Part nests on a press line's halfway table are swapped by hand, and this small catch keeps a nest down. It turns on an M6 screw through the top flange of an aluminium rail, 28 mm from the rail's inner edge, where the nest begins level with the rail's top. It must reach at least 15 mm over the nest, and swing clear with a push of the finger. A part that sticks as the robot lifts it pulls the nest up with about 40 N. The surroundings are oily and the catch is handled often, so it mustn't cut fingers. Two go on each table, which makes 240 a year.

A flat lever is all this needs, laser cut from 3.04 mm S235. The tip lies 50 mm from the pivot, so it reaches 22 mm over the nest. With 40 N acting about 39 mm from the screw, the weakest section, beside the hole, has 11.4 mm of width left and sees about 90 MPa. That is well under the steel's yield of 235 MPa.

The pivot end is 18 mm wide to leave metal round the 6.6 mm hole. From there it tapers to 8 mm at the tip, where the bending is small. All corners are rounded to 3 mm and the blanks are tumbled, which takes the sharp edge off for the fingers. Zinc plating keeps rust away without a paint film that would wear at the pivot.

The part in CadQuery (millimetres):

```python
"""Nest latch."""

import cadquery as cq

CLEAR = {3: 3.4, 4: 4.5, 5: 5.5, 6: 6.6, 8: 9, 10: 11, 12: 13.5}
STRIP = 3.04
LATCH_L = 60

latch = (
    cq.Workplane("XY")
    .polyline([(-9, -10), (9, -10), (9, 12), (4, LATCH_L - 10), (-4, LATCH_L - 10), (-9, 12)])
    .close()
    .extrude(STRIP)
    .edges("|Z")
    .fillet(3)
    .faces(">Z")
    .workplane(origin=(0, 0, STRIP))
    .hole(CLEAR[6])
)

result = latch
```
